The operator of a band saw reads the mitre angle, 0 to 45° in single degrees, from this scale while the bow swivels over it. It lies in a flat arc-shaped seat 16 mm wide, at a mean radius of 166 mm from the swivel axis, with rounded ends centred at −1° and 46°. A plate sweeps past 3 mm above the seat's floor, and the pointer's tip passes at a radius of 162 mm, 2 mm above that floor; dry chips and dust fall on it, no load acts on it, and one is needed for each of 2,000 saws a year.

Only 2 mm lie between the seat's floor and the pointer, so the scale is a flat strip 1 mm thick. That leaves 1 mm under the pointer and 2 mm under the moving plate.

It is aluminium 5052 sheet. The laser engraves the ticks and cuts the outline, so the division needs no printing that chips could rub off. Indoors the bare alloy needs no coating.

The strip is 14 mm wide, 1 mm narrower than its seat on each side, and can be shifted to set zero before its adhesive hardens. There are 46 ticks, one a degree. At the pointer's radius they stand 162 x π / 180 = 2.8 mm apart, wide enough to read by eye, and each is 0.3 mm wide, or about 0.1°. They begin at a radius of 161 mm, just inside the pointer's tip. Every fifth tick is 10 mm long and the others 6 mm, so the angle can be counted quickly.

The model, in FreeCAD:

```python
"""Mitre scale."""

import math

import FreeCAD as App
import Part
from FreeCAD import Vector

Z = Vector(0, 0, 1)
MITRE = 45
SCALE_R = 166
SCALE_W = 14
SCALE_T = 1
SCALE_ARC = (-1, MITRE + 2)
SCALE_TICKS = [(a, SCALE_R - 5, SCALE_R + (1 if a % 5 else 5)) for a in range(MITRE + 1)]


def polar(r, angle):
    return Vector(r * math.cos(math.radians(angle)), r * math.sin(math.radians(angle)), 0)


def arc_slot(r, start, sweep_by, width):
    end = start + sweep_by
    middle = start + sweep_by / 2
    inner, outer = r - width / 2, r + width / 2
    end_tip = polar(r, end) + polar(width / 2, end + 90)
    start_tip = polar(r, start) + polar(width / 2, start - 90)
    arcs = [
        Part.Arc(polar(outer, start), polar(outer, middle), polar(outer, end)),
        Part.Arc(polar(outer, end), end_tip, polar(inner, end)),
        Part.Arc(polar(inner, end), polar(inner, middle), polar(inner, start)),
        Part.Arc(polar(inner, start), start_tip, polar(outer, start)),
    ]
    return Part.Face(Part.Wire([arc.toShape() for arc in arcs]))


strip = arc_slot(SCALE_R, *SCALE_ARC, SCALE_W).extrude(Z * SCALE_T)

ticks = []
for angle, r_min, r_max in SCALE_TICKS:
    tick = Part.makeBox(r_max - r_min, 0.3, 0.3, Vector(r_min, -0.15, SCALE_T - 0.3))
    tick.rotate(Vector(0, 0, 0), Z, angle)
    ticks.append(tick)

result = strip.cut(ticks)
Part.show(result)
```
